In a walking robot's hip and ankle, two servos are held at right angles as one block. This part joins their upper ends and carries the front pivot of the roll axis. The ankle's block is upside down; all places here are given as in the hip. The origin is on the pitch axis, which runs along x; y points rearward and z up; mm.

- Pitch servo: top face at z = 11, M2.5 threads at (±6, 0); front face at y = −14, threads at x = ±6, z = −9; the edge between the two faces is rounded to 5 mm.
- Roll servo: top face also at z = 11, threads at x = −3, y = 25.5 and 37.5.
- Roll axis: along y at x = −3, z = 0. It needs a fixed M3 thread there, ending at y = −19, for a shoulder screw.
- Moving neighbours: fork cheeks at x = ±19; a yoke tab at y = −20; the yoke's plate 26 above the roll axis.
- Loads: 71 N on the pivot, of which 51 N come from the pitch servo's stall torque, 3.7 N m, held between the pivot's bearing at y = −22 and the roll servo's horn at y = 50.5, and 20 N from the robot's 2.9 kg on one leg; 3.7 N m from the roll servo, shared with a plate under the servos at z = −35.
- Ten a year.

Two faces at right angles have to be reached, so one fold does the job: 2 mm 5052-H32, laser-cut and bent.

The top strap runs back over both servos. The roll torque reaches it as a sideways force of 3.7 N m / 46 mm = 80 N, the distance being that between the two joining plates. Over the 31.5 mm between the servos' screw pairs this makes 2.5 N m. Even at the strap's narrowest width, 16 mm, that is 2,500 / (2 × 16² / 6), or about 30 MPa.

The front leg comes down over the pitch servo and ends in a cross bar, 36 mm wide, which stays 1 mm inside each fork cheek. Two screws hold the bar. Their holes are 2.9 mm instead of 2.7, since the bend lies between them and the top holes.

A 4.2 mm hole on the roll axis takes a pressed-in M3 standoff, 5 mm long, as the pivot. Its 71 N act 7 mm in front of the leg's middle, and bend the leg with 0.5 N m. Beside the hole 11.8 mm of width are left, so that is at most 500 / (11.8 × 2² / 6), or about 64 MPa; the sheet yields at 160 MPa or more.

CAD program (build123d, mm):

```python
"""Cross bracket left. Joins the noses of a pitch servo and a roll servo, and carries the roll pivot in front."""

from collections import namedtuple
from build123d import *

Y = Vector(0, 1, 0)
Z = Vector(0, 0, 1)
THICK = 2
M25_CLEAR = 2.7
M25_WIDE = 2.9
CLINCH_HOLE = 4.2
Servo = namedtuple("Servo", "width nose tail side_rows back_holes face_holes sockets")
FACE = 17  # half the case's thickness
PAIR = 6  # side, nose and tail holes lie this far from the middle
LEG_SERVO = Servo(28, 11, 35, (-9, -25), (6, -15), (), "tail")
ROLL_IN = 3
CROSS_SIDE, SERVO_GAP = LEG_SERVO.width / 2, 0.5
CROSS_STRAP, CROSS_BAR_W, CROSS_BAR_H = 16, 36, 9
ROLL_SERVO_Y = CROSS_SIDE + SERVO_GAP + FACE
HOLE_RIM = 4


def at_y(y):
    """The plane that faces forward at y; a sketch on it reads (x, z)."""
    return Plane.XZ.offset(-y)


def at_z(z):
    return Plane.XY.offset(z)


def outline(*corners):
    """A polygon; a corner's third number is its radius."""
    with BuildSketch() as shape:
        Polygon(*[corner[:2] for corner in corners], align=None)
        for x, y, radius in (corner for corner in corners if len(corner) == 3):
            fillet(shape.vertices().sort_by_distance((x, y, 0))[0], radius)
    return shape.sketch


def discs(points, d):
    with BuildSketch() as shape:
        with Locations(*points):
            Circle(d / 2)
    return shape.sketch


def bend(corner, a, b, length, t, radius=None):
    """A square bend. corner: the middle of the line where the outside faces would meet; a, b: the ways its flanges run."""
    outside = (radius or t) + t
    with BuildPart() as quarter:
        with BuildSketch(Plane(Vector(corner) + (a + b) * outside, x_dir=-a, z_dir=a.cross(b))):
            Circle(outside)
            Circle(outside - t, mode=Mode.SUBTRACT)
            Rectangle(outside, outside, align=Align.MIN, mode=Mode.INTERSECT)
        extrude(amount=length / 2, both=True)
    return quarter.part


NOSE_SCREWS = [(-PAIR, 0), (PAIR, 0), (-ROLL_IN, ROLL_SERVO_Y - PAIR), (-ROLL_IN, ROLL_SERVO_Y + PAIR)]
BAR_SCREWS = [(x, LEG_SERVO.side_rows[0]) for x in (-PAIR, PAIR)]

top, near = LEG_SERVO.nose + THICK, LEG_SERVO.side_rows[0]
s0, s1 = -ROLL_IN - CROSS_STRAP / 2, -ROLL_IN + CROSS_STRAP / 2
ear, end = PAIR + HOLE_RIM, ROLL_SERVO_Y + PAIR + HOLE_RIM
bar, bar_top, bar_low = CROSS_BAR_W / 2, near + CROSS_BAR_H / 2, near - CROSS_BAR_H / 2
root, front = top - 2 * THICK, THICK - CROSS_SIDE
with BuildPart() as bracket:
    with BuildSketch(at_z(top)):
        add(outline((s0, front), (s1, front), (s1, -2 * HOLE_RIM, 2), (ear, -HOLE_RIM, 3), (ear, HOLE_RIM, 3), (s1, end, 3), (s0, end, 3)))
        add(discs(NOSE_SCREWS, M25_CLEAR), mode=Mode.SUBTRACT)
    extrude(amount=-THICK)
    add(bend((-ROLL_IN, -CROSS_SIDE - THICK, top), Y, -Z, CROSS_STRAP, THICK))
    with BuildSketch(at_y(-CROSS_SIDE)):  # front leg with its bar
        add(outline((s0, root), (s0, bar_top, 1), (-bar, bar_top, 1), (-bar, bar_low, 2), (bar, bar_low, 2), (bar, bar_top, 2), (s1, bar_top, 1), (s1, root)))
        add(discs([(-ROLL_IN, 0)], CLINCH_HOLE), mode=Mode.SUBTRACT)
        add(discs(BAR_SCREWS, M25_WIDE), mode=Mode.SUBTRACT)
    extrude(amount=THICK)

result = bracket.part
```
